Wanted: a housing for a bought proportional reducing valve on top of a pump regulator. 1,500 a year, outdoors.

Origin: centre of the signal hole in the face it stands on; x toward the regulator, z up, in mm.

- In that face: signal hole at 0, 0 and drain hole at x 13, both with 8 mm mouths; M6 threads at x -2, y ±13.
- The valve screws in with M16 × 1.5. It needs a 12 mm bore to 21.5 deep and a 10 mm bore to 31 deep. Signal leaves at its nose, supply enters 18.5 deep between its seals, drain leaves 11 deep.
- Outside the housing the valve is 127 long, with a coil of 34 diameter. The regulator's top is level with z 0.
- Free height ends at z 89.
- A G1/4 hose brings the supply, 39 bar, from the +y side.

Upright, the 127 mm valve would break the height limit, so it lies along x above the regulator. Its axis is at z 22, which leaves 5 mm under the coil.

At 39 bar mild steel is ample. The block is milled from bar, 37 × 60 × 41 mm, and painted. The stepped cavity is bored from one side, with a chamfer before each step so that the valve's O-rings enter uncut.

Signal and drain ways are 3 mm holes drilled up from the foot. To meet the cavity at the right depths they stand at x -2 and 16, a little off the holes below. Counterbores for 9 mm O-rings are centred on those holes, and surround both the 8 mm mouths and the offset ways.

Two M6 screws pass beside the cavity's nose with 4.7 mm of steel between. Plugged test drillings for supply and drain open on the -y side.

The part in CadQuery (millimetres):

```python
"""Solenoid block.

Drawn from the pump's origin: the brief's origin lies at x 50, y -6, z 246 here, and the axes point the same way.
"""

from math import radians, tan
import cadquery as cq

LEAD_IN = 1.2
LEAD_ANGLE = 30
PLUG_DEPTH = 10
POINT = 0.5 / tan(radians(70))  # length of a 140 degree drill's point, in diameters
BODY_TOP = 246
SOLENOID_Y, SOLENOID_Z, SOLENOID_BLOCK = -6, 268, [(40, -30, BODY_TOP), (77, 30, 287)]
SOLENOID_SCREWS = [(48, -19), (48, 7)]
SIGNAL_RING = (9, 1.5)
SQUEEZED = 0.78
UP, DOWN, IN, FAR, NEAR = (0, 0, 1), (0, 0, -1), (-1, 0, 0), (0, 1, 0), (0, -1, 0)
M8F = (8, 1)
M16F = (16, 1.5)
G14 = (13.16, 1.337)


def along(at, way, length):
    return cq.Vector(at) + cq.Vector(way) * length


def bore(at, way, d, depth):
    """A flat-bottomed hole."""
    return cq.Workplane(cq.Plane(origin=at, normal=way)).circle(d / 2).extrude(depth)


def drill(at, way, d, depth):
    """A hole with a drill's point beyond its depth."""
    point = cq.Solid.makeCone(d / 2, 0, POINT * d, along(at, way, depth), cq.Vector(way))
    return bore(at, way, d, depth).union(cq.Workplane(obj=point))


def tapped(at, way, thread, depth):
    d, pitch = thread
    core = drill(at, way, round(d - pitch, 1), depth + 2 * pitch)
    return bore(at, way, d, depth).union(core)


def plugged(at, way):
    """The mouth of an oil way, tapped for a taper plug."""
    return tapped(at, way, M8F, PLUG_DEPTH)


def ring_seat(at, way, ring):
    """A counterbore for an O-ring round a hole."""
    return bore(at, way, ring[0] + 2 * ring[1], SQUEEZED * ring[1])


def lead_in(at, way, d):
    """The chamfer that lets an O-ring into a bore."""
    cone = cq.Solid.makeCone(mouth_d(d) / 2, d / 2, LEAD_IN, cq.Vector(at), cq.Vector(way))
    return cq.Workplane(obj=cone)


def mouth_d(d):
    return d + 2 * LEAD_IN * tan(radians(LEAD_ANGLE))


TOP_WAYS = [(50, SOLENOID_Y, BODY_TOP), (63, SOLENOID_Y, BODY_TOP)]  # signal, drain
SOLENOID_AT, SOLENOID_SEAT_Z = (SOLENOID_BLOCK[1][0], SOLENOID_Y, SOLENOID_Z), 277
CAVITY_STEPS, SUPPLY_X, DRAIN_X, NOSE_X = (12, 10), 58.5, 66, 48

low, high = map(cq.Vector, SOLENOID_BLOCK)
block = cq.Workplane("XY", origin=low).box(*(high - low).toTuple(), centered=False)

# valve cavity
block = (
    block
    .cut(tapped(SOLENOID_AT, IN, M16F, 9))
    .cut(bore(SOLENOID_AT, IN, CAVITY_STEPS[0], 21.5))
    .cut(bore(SOLENOID_AT, IN, CAVITY_STEPS[1], 31))
    .cut(lead_in(along(SOLENOID_AT, IN, 12), IN, CAVITY_STEPS[0]))
    .cut(lead_in(along(SOLENOID_AT, IN, 21.5), IN, CAVITY_STEPS[1]))
)

# screw seats and holes
for x, y in SOLENOID_SCREWS:
    block = block.cut(bore((x, y, SOLENOID_SEAT_Z + 10), DOWN, 11, 10))
    block = block.cut(drill((x, y, BODY_TOP), UP, 6.6, 33))

# signal way and drain way
block = block.cut(drill((NOSE_X, SOLENOID_Y, BODY_TOP), UP, 3, 30))
block = block.cut(drill((DRAIN_X, SOLENOID_Y, BODY_TOP), UP, 3, 17))

# port rings
for at in TOP_WAYS:
    block = block.cut(ring_seat(at, UP, SIGNAL_RING))

# supply port and way
block = block.cut(tapped((SUPPLY_X, 30, SOLENOID_Z), NEAR, G14, 13))
block = block.cut(drill((SUPPLY_X, 30, SOLENOID_Z), NEAR, 3, 33))

# test ways and their plugs; the drill's tip is blunted to spare the drain way's far wall
for at in [(SUPPLY_X, -30, SOLENOID_Z), (DRAIN_X, -30, 256)]:
    block = block.cut(drill(at, FAR, 3, 25).intersect(bore(at, FAR, 4, 25.4)))
    block = block.cut(plugged(at, FAR))

# top plug
block = block.cut(plugged((NOSE_X, SOLENOID_Y, SOLENOID_SEAT_Z + 10), DOWN))

result = block
```
